A 130 N m tightening tool hangs from its fixture by this part, which must also twist measurably under four bonded strain gauges, each 8 mm long. Distances run forward from the gear barrel's end face. The barrel has a 51 mm recess, 9.5 mm deep, and four M6 screws on a 68 mm circle. A 20 mm spindle passes through, with a 23 mm shoulder ahead of its ball bearing (42 x 12 mm, front face at 8 mm); a needle cup (26 x 12 mm) starts at 44.4 mm and a seal (35 x 7 mm) at 56.7 mm. The fixture face is at 58 mm, with a 40 mm locating bore and four M6 screws on a 68 mm circle. A gauge cover of 48 mm bore fastens at 43.6 mm with four M2.5 screws at 15, 135, 225 and 345 degrees. Peak torque is 157 N m, and the spindle adds 196 N of thrust, or of side load at 87.5 mm. Keep within a 66 mm square; 300 a year.

The gauges need strain, the fixture needs strength, and a bolted joint near the gauges would disturb the reading. Collar, thin tube and mounting flange are therefore turned as one piece from tempered 42CrMo4 bar.

The tube is 30 mm outside and 27 mm inside. At 130 N m it carries 130,000 × 15 / 27,350 = 71 MPa, which gives a full bridge about 0.9 mV/V; at peak it carries 86 MPa. Doubling the 1.5 mm wall inward would cut the signal to about 0.5 mV/V. Radii of 2 mm ease both ends and leave 14 mm of straight tube for the gauges.

The bearing's shoulder faces forward thrust, and a circlip groove behind the bearing holds it against rearward thrust. Both flanges are 60 mm square and 6 mm thick, with M6 threads in the corners. The 48 mm front hub is thick enough for blind cover threads 5.5 mm deep.

The part in FreeCAD (millimetres):

```python
"""Torsion tube. z points forward from the collar's front face, which lies 16 mm ahead of the gear barrel's end face."""

import FreeCAD as App
import Part
from FreeCAD import Vector
import math

FRAME, CORNERS_D = 60, 80
LEAD_IN, EDGE = 0.5, 0.3
SPIGOT_PLAY = 0.04
DRIVE_FIT = 0.03
SPINDLE_BEARING = (20, 42, 12)
SPINDLE_NEEDLES = (20, 26, 12)
SPINDLE_SEAL = (20, 35, 7)
SEAL_ROOM = 0.3
BORE_CLIP = (44.5, 1.75, 5.9, 4.1, 2.5, 7.1)
CLIP_PLAY = 0.1
BLOCK_L = 51
BARREL_FLANGE_T = 4
WAIST_L = 66
EAR_T = 6
EAR_BOLT_CIRCLE = 68
BARREL_SPIGOT_L = 19
COLLAR_D, COLLAR_L, COLLAR_CHAMFER = 59, 16, 1
COLLAR_SPIGOT_D, COLLAR_SPIGOT_L, COLLAR_SEAT, COLLAR_RELIEF_D = 51, 9, 8, 36
GAUGE_D, GAUGE_BORE, GAUGE_Z, GAUGE_L, GAUGE_R, REAR_HUB_D = 30, 27, 6, 18, 2, 46
STEPS = [(54, 33), (57, 35)]  # diameter, where it starts
MOUNT_Z, MOUNT_T = 36, 6
PILOT_D, PILOT_L = 40, 6
SHELL_D = 51
SHELL_T = 1.5
SHELL_BORE = SHELL_D - 2 * SHELL_T
SHELL_SCREW_Z, SHELL_SCREW_ANGLES, SHELL_THREAD = 27.6, [15, 135, 225, 345], 5.5
BARREL_X = BLOCK_L - BARREL_SPIGOT_L
WAIST_Z = BARREL_SPIGOT_L + BARREL_FLANGE_T
BARREL_L = WAIST_Z + WAIST_L + EAR_T
COLLAR_X = BARREL_X + BARREL_L
TUBE_X = COLLAR_X + COLLAR_L
TUBE_L = MOUNT_Z + MOUNT_T + PILOT_L
COLLAR_SPIGOT_Z, COLLAR_SEAT_Z = -COLLAR_L - COLLAR_SPIGOT_L, COLLAR_SEAT - COLLAR_L
SPINDLE_BEARING_X = TUBE_X + COLLAR_SEAT_Z - SPINDLE_BEARING[2]
SPINDLE_SEAL_Z = TUBE_L - SPINDLE_SEAL[2] - SEAL_ROOM
SPINDLE_NEEDLES_Z = SPINDLE_SEAL_Z - SEAL_ROOM - SPINDLE_NEEDLES[2]
TUBE_OUTSIDE = [(COLLAR_SPIGOT_D - SPIGOT_PLAY, COLLAR_SPIGOT_Z, LEAD_IN), (COLLAR_SPIGOT_D - SPIGOT_PLAY, -COLLAR_L), (CORNERS_D, -COLLAR_L), (CORNERS_D, EAR_T - COLLAR_L), (COLLAR_D, EAR_T - COLLAR_L),
                (COLLAR_D, 0, COLLAR_CHAMFER), (REAR_HUB_D, 0), (REAR_HUB_D, GAUGE_Z), (GAUGE_D, GAUGE_Z, -GAUGE_R), (GAUGE_D, GAUGE_Z + GAUGE_L, -GAUGE_R), (SHELL_BORE, GAUGE_Z + GAUGE_L),
                (SHELL_BORE, STEPS[0][1]), STEPS[0], (STEPS[0][0], STEPS[1][1]), STEPS[1], (STEPS[1][0], MOUNT_Z), (CORNERS_D, MOUNT_Z), (CORNERS_D, MOUNT_Z + MOUNT_T),
                (PILOT_D, MOUNT_Z + MOUNT_T), (PILOT_D, TUBE_L, LEAD_IN)]
NEEDLE_SEAT_D = SPINDLE_NEEDLES[1] - DRIVE_FIT
TUBE_INSIDE = [(SPINDLE_BEARING[1], COLLAR_SPIGOT_Z, LEAD_IN), (SPINDLE_BEARING[1], COLLAR_SEAT_Z), (COLLAR_RELIEF_D, COLLAR_SEAT_Z), (COLLAR_RELIEF_D, COLLAR_SEAT_Z + 1), (GAUGE_BORE, COLLAR_SEAT_Z + 1),
               (GAUGE_BORE, SPINDLE_NEEDLES_Z - 1), (NEEDLE_SEAT_D, SPINDLE_NEEDLES_Z - 1), (NEEDLE_SEAT_D, SPINDLE_SEAL_Z, EDGE), (SPINDLE_SEAL[1], SPINDLE_SEAL_Z), (SPINDLE_SEAL[1], TUBE_L, LEAD_IN)]
COLLAR_GROOVE = (BORE_CLIP[0], SPINDLE_BEARING_X - TUBE_X - BORE_CLIP[1] - CLIP_PLAY, BORE_CLIP[1] + CLIP_PLAY)


def polar(radius, angle):
    return radius * math.cos(math.radians(angle)), radius * math.sin(math.radians(angle))


def on_circle(diameter, angles=(45, 135, 225, 315)):
    return [polar(diameter / 2, angle) for angle in angles]


def half_section(outside, inside):
    """Half section with its square corners chamfered or rounded."""
    corners = outside + inside[::-1]
    spots = [Vector(c[0] / 2, 0, c[1]) for c in corners]
    cuts = []
    for k, (corner, spot) in enumerate(zip(corners, spots)):
        edge = corner[2] if len(corner) > 2 else 0
        before, after = [spot + (other - spot).normalize() * abs(edge) for other in (spots[k - 1], spots[(k + 1) % len(spots)])]
        cuts.append((before, after, edge))
    edges = []
    for k, (before, after, edge) in enumerate(cuts):
        edges.append(Part.LineSegment(cuts[k - 1][1], before).toShape())
        if edge > 0:
            edges.append(Part.LineSegment(before, after).toShape())
        elif edge < 0:
            centre = before + after - spots[k]
            middle = centre + (spots[k] - centre).normalize() * abs(edge)
            edges.append(Part.Arc(before, middle, after).toShape())
    return Part.Face(Part.Wire(edges))


def bores(spots, diameter, z, depth):
    return [Part.makeCylinder(diameter / 2, depth, Vector(x, y, z)) for x, y in spots]


def radial(angle, radius, z, diameter, depth):
    """Hole from the given radius towards the axis."""
    return Part.makeCylinder(diameter / 2, depth, Vector(*polar(radius, angle), z), Vector(*polar(-1, angle), 0))


tube = half_section(TUBE_OUTSIDE, TUBE_INSIDE).revolve(Vector(0, 0, 0), Vector(0, 0, 1), 360)
tube = tube.common(Part.makeBox(FRAME, FRAME, 2 * TUBE_L, Vector(-FRAME / 2, -FRAME / 2, -TUBE_L)))

groove_d, groove_z, groove_w = COLLAR_GROOVE
cutters = [Part.makeCylinder(groove_d / 2, groove_w, Vector(0, 0, groove_z))]
cutters += bores(on_circle(EAR_BOLT_CIRCLE), 6, -COLLAR_L, EAR_T)
cutters += bores(on_circle(EAR_BOLT_CIRCLE), 6, MOUNT_Z, MOUNT_T)  # M6 for the fixture
cutters += [radial(angle, SHELL_BORE / 2, SHELL_SCREW_Z, 2.5, SHELL_THREAD) for angle in SHELL_SCREW_ANGLES]
tube = tube.cut(cutters)

result = tube
Part.show(result)
```
